- Output face of a palletizing arm, where the user bolts on a gripper. 400 a year.
- Datum: tool axis and tool face; heights go up from the face, x forward.
- Gripper side: ISO 9409-1-50-4-M6.
- Reducer output above: face at height 16.5, boss 52 mm across, eight M4 on a 42 mm circle from 22.5°, a 3 H7 hole 5 deep at 21 mm on y, and a 20 mm bore in the middle, shut by a pressed-in, rubber-coated cap.
- The reducer's fixed body, 63 mm across, ends at height 20.
- A small zero pointer, 11.96 mm wide, is screwed to the front with an M4 at height 12.5.
- A screw inside the reducer must stay reachable from below.
- Load: 160 N down, 56 N m of peak torque. The reducer's bearing must not be hammered in assembly.

Steel, because the M6 threads wear each time a gripper is changed. C45 is turned from a sawn blank, then drilled and milled.

The lower side is the standard's: a 63 mm step 6 high, a 31.5 mm recess, four M6 and a 6 mm pin hole. Above the step the disc is 70 mm across and ends at height 19, 1 mm under the reducer's fixed body. Its upper recess, 2.5 deep, centres on the boss. A 20 mm hole through the middle leaves the inner screw in reach once the cap is pulled out.

Eight M4 hold about 8 × 4 kN × 0.15 × 21 mm = 100 N m by friction, against 56. Their heads sink 5 mm, so the gripper sits flat.

A 3 mm dowel sets the angle. It is bought in h8, as one in m6 could bind in the reducer's H7 hole. Its hole here is reamed to 2.98 H6, at most 2.986, and the pin is never thinner than that, so it is pressed into the loose flange and only slides into the reducer, which spares the bearing. A slot 12 mm wide on the front keeps the pointer straight.

CAD program (CadQuery, mm):

```python
"""Tool flange."""

import math
import cadquery as cq


TOOL_Z = -75
LEAD = 0.5
PLAY = 0.02  # of pilots, taken off the shaft
PITCH = {4: 0.7, 6: 1}
CLEAR = {4: 4.5}
TAP_DRILL = {4: 3.3, 6: 5}
DRILL_POINT = 140
WAVE_OUTPUT = 52
WAVE_FACE = 33.5
WAVE_DOWEL = (0, 21)
FLANGE_DOWEL_HOLE = 2.98
WAVE_Z = -25
FINGER_W = 12


def bore(d, depth, core, deep):
    """A blind hole up from the origin, with the drilling under it."""
    point = core / 2 / math.tan(math.radians(DRILL_POINT / 2))
    return (
        cq.Workplane("XZ")
        .polyline([(0, 0), (d / 2, 0), (d / 2, depth), (core / 2, depth), (core / 2, deep), (0, deep + point)])
        .close()
        .revolve(360, (0, 0), (0, 1))
    )


def tapped(d, depth):
    return bore(d, depth, TAP_DRILL[d], depth + 2 * PITCH[d])


def reamed(d, depth):
    return bore(d, depth, d - 0.2, depth + 1)


FLANGE_R, FLANGE_H, FLANGE_FLAT, POINTER_Z = 35, 19, 33, 12.5
FLANGE_PILOT, FLANGE_PILOT_H = 63 - PLAY, 6  # h8
FLANGE_SEAT = WAVE_Z - WAVE_FACE - TOOL_Z
FLANGE_RECESS = WAVE_OUTPUT + PLAY  # with room for the reducer's boss and the dowel to go in together
TOOL_FLANGE = [
    (10, 6),
    (15.75, 6),
    (15.75, LEAD),
    (15.75 + LEAD, 0),
    (FLANGE_PILOT / 2 - LEAD, 0),
    (FLANGE_PILOT / 2, LEAD),
    (FLANGE_PILOT / 2, FLANGE_PILOT_H),
    (FLANGE_R - LEAD, FLANGE_PILOT_H),
    (FLANGE_R, FLANGE_PILOT_H + LEAD),
    (FLANGE_R, FLANGE_H - LEAD),
    (FLANGE_R - LEAD, FLANGE_H),
    (FLANGE_RECESS / 2 + LEAD, FLANGE_H),
    (FLANGE_RECESS / 2, FLANGE_H - LEAD),
    (FLANGE_RECESS / 2, FLANGE_SEAT),
    (10, FLANGE_SEAT),
]

piece = cq.Workplane("XZ").polyline(TOOL_FLANGE).close().revolve(360, (0, 0), (0, 1))

# flat for the pointer
piece = piece.cut(
    cq.Workplane("YZ", origin=(FLANGE_FLAT, 0, FLANGE_H / 2)).rect(FINGER_W, 24).extrude(3)
)

# bolts and dowel of the reducer's output
wave_bolts = cq.Workplane("XY").polarArray(21, 22.5, 360, 8)
piece = (
    piece
    .cut(wave_bolts.circle(8 / 2).extrude(5))
    .cut(wave_bolts.circle(CLEAR[4] / 2).extrude(FLANGE_SEAT))
    .cut(cq.Workplane("XY").center(*WAVE_DOWEL).circle(FLANGE_DOWEL_HOLE / 2).extrude(FLANGE_SEAT))
)

# bolts and dowel of the tool
tool_bolt = tapped(6, 10).translate((25, 0, 0))
for angle in (45, 135, 225, 315):
    piece = piece.cut(tool_bolt.rotate((0, 0, 0), (0, 0, 1), angle))
piece = piece.cut(reamed(6, 8).translate((-25, 0, 0)))

# screw of the pointer
piece = piece.cut(
    tapped(4, 7.5).rotate((0, 0, 0), (0, 1, 0), -90).translate((FLANGE_FLAT, 0, POINTER_Z))
)

result = piece
```
